The roof of an indoor rabbit cage is a grid that also closes the upper part of both ends. This piece runs the length of the roof; fifteen lie side by side, 22.5 mm apart.

Datum: middle of the cage's length, heights from the floor.
- Cross wires, 3 mm steel, pass over it at x = ±91 and ±293, axes at height 533.25.
- At each end it meets a 3 mm wire running across the cage, axis at x = ±467, height 480. The piece lies on the inner side of that wire.
- The cage's front and back frames have rounded top corners of 34 mm centre-line radius; the roof should follow them.
- The end walls begin just below height 468 and must stay free.
- An animal's nose forces it sideways with 10 N: no gap over 35 mm, no lasting bend.
- Urine vapour, washing.
- 300,000 a year.

Roof and upper ends can be one wire, so I bend a single 2 mm S355 wire down at both ends instead of joining three. Each corner has a 35 mm centre-line radius, close to the frames' 34 mm, so the gap beside them stays even. The legs stop at height 478.5, level with the underside of the end wire.

The longest straight span is 202 mm, between cross wires; the bent ends are softer sideways and are to be tested. With 10 N in its middle and welded ends, the stress is 10 x 202/8/0.785 = 322 MPa, under the 355 MPa yield; 1.6 mm wire would see 628 MPa. The bar moves 2.6 mm, so two neighbours forced apart open from 20.5 to about 26 mm.

The top run lies under the cross wires and the legs lie inside the end wires, each in its own layer, so every crossing can be resistance welded with 0.3 mm of sink. Powder coating follows.

The model, in FreeCAD:

```python
"""Roof bar."""

import math

import FreeCAD as App
import Part
from FreeCAD import Vector

BAR = 2
RAIL = 3
FRAME = 3.5
SET_DOWN = 0.3  # how far crossing wires sink into each other as they are resistance welded
TOP = 530
RAIL_X = 467
ROOF_TOP, ROOF_FACE = TOP + FRAME / 2 + SET_DOWN, RAIL_X - RAIL / 2 + SET_DOWN
ROOF_R = 36
EAVE = 480

d = BAR

x, z = ROOF_FACE - d / 2, ROOF_TOP - d / 2
end = EAVE - RAIL / 2
bend = ROOF_R - d / 2
inset = bend * (1 - math.sqrt(0.5))  # from the square corner to the middle of the bend, along x and z

path = Part.Wire(
    [
        Part.LineSegment(Vector(x, 0, end), Vector(x, 0, z - bend)).toShape(),
        Part.Arc(
            Vector(x, 0, z - bend), Vector(x - inset, 0, z - inset), Vector(x - bend, 0, z)
        ).toShape(),
        Part.LineSegment(Vector(x - bend, 0, z), Vector(bend - x, 0, z)).toShape(),
        Part.Arc(
            Vector(bend - x, 0, z), Vector(inset - x, 0, z - inset), Vector(-x, 0, z - bend)
        ).toShape(),
        Part.LineSegment(Vector(-x, 0, z - bend), Vector(-x, 0, end)).toShape(),
    ]
)

profile = Part.Wire([Part.makeCircle(d / 2, Vector(x, 0, end))])
result = path.makePipeShell([profile], True, False)
Part.show(result)
```
